We need a soft cover for a steel stop button on a robot's upper arm. There are two buttons an arm, so 800 covers a year.

Take the arm's side face as datum. The button stands 11 mm out from it and is 13.96 mm across, with a 0.5 mm chamfer at its end. At the end of travel it runs sideways into an aluminium block that lies between 3.5 and 11.5 mm from the datum. The block's struck face is hollowed to a 9 mm radius. The floor of the pocket round it is 13 mm from the datum.

The cover takes a coasting touch at 10°/s, about 0.16 J at 100 mm from the joint. In a full-speed overrun the block crushes at about 15 kN, and the cover may be destroyed. It works in the open gap between two links, with coolant mist about.

A sleeve right round the button cushions it whichever part of its side meets the block, and can't be fitted the wrong way round. I cut it from polyurethane tube, which already has the shape.

The 14 mm bore slips over the 13.96 mm button with room for a film of adhesive. The outside is 18 mm, so it beds in the block's 9 mm hollow across its width instead of touching along a line. That leaves a 2 mm wall to take the slow touch.

The length is 10 mm. From the arm's face it covers 6.5 of the block's 8 mm, and it ends 3 mm short of the pocket's floor. The button's chamfered end stays 1 mm proud.

Square-cut ends are enough, because neither end seals or locates anything.

CAD program (CadQuery, mm):

```python
"""Stop sleeve."""

import cadquery as cq

STOP_D = 14
STOP_SLEEVE = (18, 10)

result = (
    cq.Workplane("XY")
    .circle(STOP_SLEEVE[0] / 2)
    .circle(STOP_D / 2)
    .extrude(STOP_SLEEVE[1])
)
```
